In a motor breaker this part takes current from a clamped wire to the pole inside. Sizes in mm from the screw's axis and the seat's top; inward is away from the wire opening.
- Seat: flat plastic with an M4 nut flush in it, from 6.2 inward to 4.1 outward. Its inner edge is bevelled by 1. At its outer end a ledge 0.7 high takes the pull on a wire, 80 N.
- An M4 screw, tightened to 1.7 N m, clamps two wires up to 2.3 thick, one on each side.
- A wall of the deck above, 4.5 to 5.8 inward, presses it down at height 1.16 through a notch 8.4 wide.
- Inside, at 7.5 inward, it is welded either to a crosswise 0.9 copper wire, 4.8 below the seat, or to a flexible lead, 6.1 below and 3.3 off centre.
- Side walls stand 12 apart.
- 4 A continuous; 3,000,000 a year.

Wire clamp and weld lie at different heights, so the strap is an L: a flat under the screw and a tab bent down inside. It is stamped from copper, which conducts well and can be welded to the copper leads.

At 1.2 mm thick it stands 0.04 mm higher than the deck's notch, so the deck grips it. It is 8 mm wide through the notch and widens to 10 mm beyond it to carry a wire on each side of the screw.

The flat ends 4 mm outward of the screw, 0.1 mm short of the ledge, which then takes a pull on the wire. The screw hole is 4.3 mm. Beside it (10 - 4.3) x 1.2 = 6.8 mm² remain, so 4 A is only 0.6 A/mm² and heating does not set the size.

The tab reaches 6.8 mm below the seat, past both weld positions. The bend's inner radius is 1.2 mm, one thickness, and the seat's bevel clears it.

The part in CadQuery (millimetres):

```python
"""Terminal strap. The screw's axis is at x = 0, y = screw_y and the seat's top at z = strap_z; inward is -y."""

import cadquery as cq

pitch = 13.5
seam_z = 32
deck_y = 31
screw_y = 35.5
strap_z = 30.2
strap_t = 1.2
clamp_l = 8
tab_y = 28
tab_z = 23.4
tab_w = 8
strap_w = 10
strap_hole = 4.3
strap_end = screw_y + clamp_l / 2


def mirrored(half):
    return half + [(-u, v) for u, v in reversed(half) if u]


strap_half = [(tab_w / 2, deck_y), (strap_w / 2, deck_y), (strap_w / 2, strap_end)]

outline = (
    cq.Workplane("XY", origin=(0, 0, tab_z))
    .polyline(mirrored([(tab_w / 2, tab_y - 1)] + strap_half))
    .close()
    .extrude(seam_z - tab_z)
)

screw_hole = (
    cq.Workplane("XY", origin=(0, screw_y, tab_z))
    .circle(strap_hole / 2)
    .extrude(seam_z - tab_z)
)

# Bent strip with an inner bend radius of strap_t
strap = (
    cq.Workplane("YZ")
    .moveTo(tab_y, tab_z)
    .lineTo(tab_y, strap_z - strap_t)
    .tangentArcPoint((2 * strap_t, 2 * strap_t), relative=True)
    .lineTo(strap_end, strap_z + strap_t)
    .lineTo(strap_end, strap_z)
    .lineTo(tab_y + 2 * strap_t, strap_z)
    .tangentArcPoint((-strap_t, -strap_t), relative=True)
    .lineTo(tab_y + strap_t, tab_z)
    .close()
    .extrude(pitch / 2, both=True)
    .intersect(outline)
    .cut(screw_hole)
)

result = strap
```
